Between the tank and the control panel on a laboratory chiller's face, a blank cover hides the frame. Sizes are in mm: x from the centre plane, y forward from the top cover's front, z from the floor.

- Room: the tank ends at x -105.5, the control panel begins at x -10, the grille ends at z 397, and the top cover's front is at y 0, up to z 664.
- The face must line up with its neighbours: upright at y 52 up to z 571, then sloping back 18°.
- Two round posts, 8 in diameter, hold it at x -58.5, z 450 and 550. They stand on the frame's wall and end at y 50.8.
- No fastener may show in front.
- It carries its own weight and the push of a hand; coolant may splash it.
- We need 1,500 a year.

One strip of 1.2 mm steel DC01, laser cut and bent, follows the face: upright, back 18° at z 571, then level toward the top cover at z 661. It stops 0.5 mm short of that cover. The posts are welded to its back, so no screw shows, and it is powder coated after welding.

It is 92 mm wide in a space of 95.5 mm, which leaves narrow gaps to both neighbours. The long sides turn back 16 mm. They stiffen the strip, which is held only along its middle, and hide the view through the gaps.

These side flanges must be interrupted at the knee. Above it they stand square to the sloping face, so over 16 mm of depth their lower edge drops 16 × sin 18° = 4.9 mm. The upper flanges therefore start 5 mm above the knee and the lower ones end 2 mm below it. At the back edge 1.8 mm remains between them; without the gaps they would collide.

The model, in CadQuery:

```python
"""Centre cover.

The origin is the knee's outer corner in the middle of the width, which is x -58.5, y 52, z 571 on the chiller.
Here y points back into the chiller, not forward.
"""

import math
import cadquery as cq

NOSE = 52
SKIN = 1.2
SLOPE = 18
CENTRE_WIDE = 92
CENTRE_RETURN = 16
CENTRE_RELIEFS = (2, 5, 4)
NOSE_LOW = 400
NOSE_TOP = 661
NOSE_KNEE = 571
NOSE_GAP = 0.5

sin, cos = math.sin(math.radians(SLOPE)), math.cos(math.radians(SLOPE))
inner, outer = SKIN, 2 * SKIN  # bend radii


def flange(plane, start, end):
    """The right-hand bend and its leg, from start to end along the plane's normal."""
    diagonal = math.sqrt(0.5)
    return (
        cq.Workplane(plane)
        .workplane(offset=start)
        .moveTo(flat, 0)
        .threePointArc((flat + outer * diagonal, outer - outer * diagonal), (half, outer))
        .lineTo(half, CENTRE_RETURN)
        .lineTo(half - SKIN, CENTRE_RETURN)
        .lineTo(half - SKIN, outer)
        .threePointArc((flat + inner * diagonal, outer - inner * diagonal), (flat, SKIN))
        .close()
        .extrude(end - start)
    )


half = CENTRE_WIDE / 2
flat, low = half - outer, NOSE_LOW - NOSE_KNEE
high = NOSE_TOP - NOSE_KNEE
slant = high / cos

# Corners of the folded sheet, as (y, z)
knee = (0, 0)
brow = (slant * sin, high)
knee_inside = (SKIN, -SKIN * math.tan(math.radians(SLOPE / 2)))
brow_inside = (
    brow[0] + SKIN * (cos - sin * math.tan(math.radians((90 - SLOPE) / 2))),
    high - SKIN,
)

cover = (
    cq.Workplane("YZ")
    .polyline([
        (0, low),
        knee,
        brow,
        (NOSE - NOSE_GAP, high),
        (NOSE - NOSE_GAP, high - SKIN),
        brow_inside,
        knee_inside,
        (SKIN, low),
    ])
    .close()
    .extrude(flat, both=True)
)
for (y, z), radius in ((knee, outer), (brow, outer), (knee_inside, inner), (brow_inside, inner)):
    cover = cover.edges(cq.selectors.NearestToPointSelector((0, y, z))).fillet(radius)

# Side returns, below the knee and along the slope
lower = flange(cq.Plane.XY(), low, -CENTRE_RELIEFS[0])
upper = flange(
    cq.Plane(origin=(0, 0, 0), xDir=(1, 0, 0), normal=(0, sin, cos)),
    CENTRE_RELIEFS[1],
    slant - CENTRE_RELIEFS[2],
)
for side in (lower, upper):
    cover = cover.union(side).union(side.mirror("YZ"))

result = cover
```
